Each barrel of a small water-cooled two-stroke needs a head that closes a 56 mm bore with 36 mm stroke. Datum is the bore's axis on the barrel's top face. The piston stops 0.2 mm below that face, and compression should come to between 8 and 9.5. Four M5 screws on a 62 mm square pull with 27 kN in all, against about 8.6 kN of gas. Combustion is sealed by a copper ring, 59.5 x 56.5 x 0.5 mm, that lies on the liner; coolant by an O-ring of 73 x 1.5 mm. The barrel's water groove spans radii 31 to 35.5. The head carries a spark plug M10 x 1 with 12.7 mm reach, two M10 x 1 hose barbs and an M5 thermistor. 200 a year.

The copper ring must get all of the screws' pull. I sink it 0.3 mm into the head, so the faces stay 0.2 mm apart and 27 kN press 273 mm² with about 99 MPa. The O-ring, in a groove 0.95 mm deep, bridges the gap for the coolant.

The chamber is a plain recess of 43 mm diameter, 7 mm deep. With the clearance above the piston it holds about 11.5 cm³, and 88.7 cm³ of stroke make that 8.7:1. Round it, 0.7 mm remains above the piston as a squish band.

The head is milled from 6061 plate, 80 mm square and 20 mm thick. That leaves 13 mm of thread over the chamber, just enough for the plug's reach. A water groove 11 mm deep matches the barrel's, and both barbs break into it from above. The thermistor sits between chamber and water.

The part in OpenSCAD (millimetres):

```openscad
// Cylinder head. z = 0 is its lower face, which lies 0.2 above the barrel's top face; z points away from the barrel.

$fn = 192;

BARREL = 80;
HEAD_GASKET_T = 0.5;
HEAD_GAP = 0.2;
HEAD_T = 20;
STUD = 31;
// all the studs' pull lies on a narrow copper ring; an O-ring holds the coolant
FIRE_RING_D = 59.5;
O_RING = [73, 1.5];
O_GROOVE = [2.1, 0.95];
HEAD_SENSOR = [-26, 0];
DOME = [43, 7];
STUDS = [for (a = [-STUD, STUD], b = [-STUD, STUD]) [a, b]];
JACKET = [31, 35.5];
WATER_R = 29.5;
M5_PITCH = 0.8;
M5_CLEAR = 5.5;
eps = 0.01;

WATER_PORTS = [[0, -WATER_R], [0, WATER_R]];

module block(size, height, r) {
    linear_extrude(height)
        offset(r)
            square(size - 2 * r, center = true);
}

// Holes up from the lower face.
module holes_below(points, d, depth) {
    for (p = points)
        translate([p[0], p[1], -eps])
            cylinder(d = d, h = depth + eps);
}

// Holes down from the upper face.
module holes_above(points, d, depth) {
    for (p = points)
        translate([p[0], p[1], HEAD_T - depth])
            cylinder(d = d, h = depth + eps);
}

// Blind threads, with the tap drill three pitches deeper.
module tapped(points, d, pitch, depth) {
    holes_above(points, d, depth);
    holes_above(points, d - pitch, depth + 3 * pitch);
}

// A ring-shaped groove up from the lower face.
module groove(r0, r1, depth) {
    rotate_extrude()
        translate([r0, -eps])
            square([r1 - r0, depth + eps]);
}

difference() {
    block(BARREL, HEAD_T, 5);
    holes_below([[0, 0]], DOME[0], DOME[1]);
    holes_below([[0, 0]], FIRE_RING_D + 0.2, HEAD_GASKET_T - HEAD_GAP);
    groove(JACKET[0], JACKET[1], 11);
    groove(O_RING[0] / 2, O_RING[0] / 2 + O_GROOVE[0], O_GROOVE[1]);
    tapped([HEAD_SENSOR], 5, M5_PITCH, 7.5);
    holes_below(STUDS, M5_CLEAR, HEAD_T + eps);
    holes_below([[0, 0]], 10, HEAD_T + eps);  // spark plug, M10 x 1
    holes_above(WATER_PORTS, 10, 10);
    holes_above(WATER_PORTS, 9, 13);
}
```
